- Moves crop chemicals in a small centrifugal pump: 6 L a minute at 1 bar, 9,000 rpm.
- All positions lie along the pump's axis, z in mm.
- Chamber: 48 across, inlet-side wall at z = 52.5. A fixed ring, 44 inside, stands into it as far as z = 69.
- Inlet: 17 across, with a fixed stub 7.8 across in its middle, up to z = 60.
- It runs on a still ceramic spindle, 4 across, with a thrust collar 7 across that ends at z = 61.7.
- Driven without contact by a ring magnet: bore 10.1, 14 long, at z = 76 to 90.
- The liquid is the only lubricant, and carries fine grit.
- 60,000 a year.

It runs wet on its own bore, so the material must not swell: PPS with 40% glass keeps its size in water and chemicals, where nylon would grow and seize. It is injection moulded.

- Six swept vanes reach a radius of 20.6 mm. At 9,000 rpm their tips run at 19.4 m/s, worth about 1,000 × 19.4² / 2 = 1.9 bar before losses, for the 1 bar asked.
- They are 10.5 mm high and end 1 mm from the inlet-side wall. They stand open on a 2 mm disc, so the mould pulls off straight and grit isn't trapped.
- The disc is 43 mm across, inside the 48 mm chamber.
- A stem 10 mm across carries the magnet, against a shoulder at z = 76.
- The bore is drilled to 4.2 mm, which leaves 0.2 on the spindle for a film of liquid. The hub ends at z = 62, 0.3 from the collar that takes the pull toward the inlet.

The model, in build123d:

```python
"""Impeller."""

from math import radians, tan
from build123d import *

def outline(points, radius=0):
    """A closed sketch through (x, y) or (x, y, corner radius)."""
    area = sum(a[0] * b[1] - a[1] * b[0] for a, b in zip(points, [*points[1:], points[0]]))
    with BuildSketch(mode=Mode.PRIVATE) as sketch:
        Polygon(*[tuple(p[:2]) for p in points][::1 if area > 0 else -1], align=None)
        for p in points:
            if r := p[2] if len(p) > 2 else radius:
                fillet(sketch.vertices().sort_by_distance((p[0], p[1], 0))[0], r)
    return sketch.sketch.face()


def pad(sketch, z0, z1, draft=0, on=Location(), mode=Mode.ADD):
    """Extrudes the sketch from z0 to z1, narrowing by the draft on the way. on: one place or several."""
    down = z1 < z0
    with BuildPart(mode=Mode.PRIVATE) as feature:
        face = sketch.mirror(Plane.XZ) if down else sketch
        extrude(face if face.normal_at().Z > 0 else -face, abs(z1 - z0), taper=draft)
    add([place * Pos(0, 0, z0) * Rot(180 * down, 0, 0) * feature.part for place in (on if isinstance(on, list) else [on])], mode=mode)


def turn(profile, on=Location(), mode=Mode.ADD):
    """Revolves (radius, z) or (radius, z, corner radius) about z."""
    with BuildPart(mode=Mode.PRIVATE) as feature:
        revolve(Plane.XZ * outline(profile), Axis.Z)
    add([place * feature.part for place in (on if isinstance(on, list) else [on])], mode=mode)


def boss(d, z0, z1, at=((0, 0),), draft=0, on=Location(), mode=Mode.ADD):
    """Round bosses, d across at z0 and narrowing toward z1."""
    turn([(0, z0), (d / 2, z0), (d / 2 - abs(z1 - z0) * tan(radians(draft)), z1), (0, z1)], [place * Pos(x, y) for place in (on if isinstance(on, list) else [on]) for x, y in at], mode)


def bore(d, z0, z1, at=((0, 0),), draft=0, on=Location()):
    boss(d, z0, z1, at, draft, on, Mode.SUBTRACT)


def drill(*groups):
    """Machined holes. A group is (mouths, diameter, depth, kind); each mouth's z points out of the metal."""
    for places, d, depth, kind in groups:
        if kind == "tap":
            core, end = (d - PITCH[d]) / 2, depth + 2 * PITCH[d]
            turn([(0, 1), (d / 2, 1), (d / 2, -depth), (core, -depth), (core, -end), (0, -end - 0.6 * core)], list(places), Mode.SUBTRACT)
        else:
            bore(d, 1, -depth, on=list(places))


def mouths(points, z, on=Location(), down=False):
    return [on * Pos(x, y, z) * Rot(180 * down, 0, 0) for x, y in points]


PITCH = {3: 0.5, 4: 0.7, 5: 0.8, 6: 1, 8: 1.25, 24: 1.5, 30: 1.5}
IMPELLER_HOLES = [(mouths([(0, 0)], 90), 4.2, 29, "plain")]
blank = False

with BuildPart() as part:
    turn([(1.6, 62), (4.5, 62), (4.6, 64), (21.45, 64), (21.5, 66), (6.1, 66), (6, 76), (5.03, 76), (4.9, 90), (1.9, 90)])
    pad(outline([(7, 0), (14, 1.5), (20, -3), (20.6, -1.4), (14.3, 3.4), (6.6, 1.8)]), 64, 53.5, 0.7, [Rot(0, 0, 60 * k) for k in range(6)])
    if not blank:
        drill(*IMPELLER_HOLES)

result = part.part
```
